A flat electric motor in a robot joint needs a carrier between its magnet ring and its hollow shaft. Datum: the rear face of the front shaft bearing, z rearward.
- Shaft: 25 mm, ground to 25.01 mm under this part, with two opposite keyways 4 mm wide, floors 11.3 mm from the axis.
- Bearings lie against both sides, at z = 0 and z = 5. Only their inner rings, up to 28 mm across, may be touched.
- Magnet ring: bore 77 mm, from z = −4.5 to 8.5.
- In front, a gear carrier 68 mm across ends at z = 0 and turns at a quarter of the shaft's speed. Its four M3 screws, on a 56.8 mm circle, must be driven home with this part already on the shaft.
- The motor housing's bearing boss begins at z = 5.
- Torque 9.4 N·m peak, at up to 3,800 rpm.
- 18 a year.

The hub is a shallow cup, turned from 7075-T6 to keep the rotor light. Its boss is 27.6 mm across and exactly 5 mm long, so it spaces the two bearings by their inner rings alone. The 3 mm web stands 1 mm clear of the gear carrier. From it a 2 mm rim reaches forward round the carrier and supports the magnet ring over 8 mm of its length, up to a 0.5 mm chamfer. The bond there sees only 9,400 / (π × 77 × 8 × 38.5) = 0.13 MPa.

The bore is pressed onto the shaft, and two keys left standing in it take the torque without loose pieces. Each flank bears 9,400 / 12 / 2 over 5 × 1.1 mm, about 71 MPa.

Eight 15 mm holes on the screw circle let a key and the M3 heads through. They also take weight out of the web, leaving spokes of nearly 7 mm between them.

CAD program (FreeCAD, mm):

```python
"""Small rotor hub. The brief's z = 0 is z = 25 here; both run rearward."""

from math import cos, radians, sin

import FreeCAD as App
import Part
from FreeCAD import Vector

SMALL = {"module": 0.6, "magnets": 77}
SUN = 44
WHEEL = 44
PLANETS = 4
CARRIER_TOP = 25
STACK_Z = (20.5, 33.5)
KEY_W = 4
KEYWAY_FLOOR = 11.3
SHAFT_D = 25
SLIP, TIGHT = 0.04, 0.03  # taken off the rim and the keys; taken off the pressed bore
GRIP = 0.01  # the shaft is this much over its nominal size here


def polar(r, angle):
    return r * cos(radians(angle)), r * sin(radians(angle))


def circle_of(d, count, start=0):
    return [polar(d / 2, start + 360 * k / count) for k in range(count)]


def turned(*corners):
    """Revolves corners (diameter, z) about the z axis."""
    points = [Vector(d / 2, 0, z) for d, z in corners]
    profile = Part.Face(Part.makePolygon(points + points[:1]))
    return profile.revolve(Vector(0, 0, 0), Vector(0, 0, 1), 360)


def rounds(spots, d, a, b):
    return [Part.makeCylinder(d / 2, b - a, Vector(x, y, a)) for x, y in spots]


def keyed_bore(a, b):
    """The bore of a rotor hub, with two keys of its own."""
    bore = Part.makeCylinder((SHAFT_D + GRIP - TIGHT) / 2, b - a, Vector(0, 0, a))
    width = KEY_W - SLIP
    key = Part.makeBox(2, width, b - a, Vector(KEYWAY_FLOOR + 0.1, -width / 2, a))
    return bore.cut([key, key.rotated(Vector(0, 0, 0), Vector(0, 0, 1), 180)])


def planet_circle(size):
    return size["module"] * (SUN + WHEEL)


def posts(size, count=PLANETS):
    return circle_of(planet_circle(size) + 4, count, 45)


size = SMALL

rim = size["magnets"] - SLIP
chamfer = 0.5
part = turned((0, CARRIER_TOP), (27.6, CARRIER_TOP), (27.6, 26), (rim - 4, 26), (rim - 4, STACK_Z[0]), (rim, STACK_Z[0]),
              (rim, 29 - chamfer), (rim - 2 * chamfer, 29), (27.6, 29), (27.6, 30), (0, 30))
part = part.cut(keyed_bore(CARRIER_TOP, 30))
part = part.cut(rounds(posts(size, 2 * PLANETS), 15, 26, 29))  # the carrier plate's screws go in through these

result = part
Part.show(result)
```
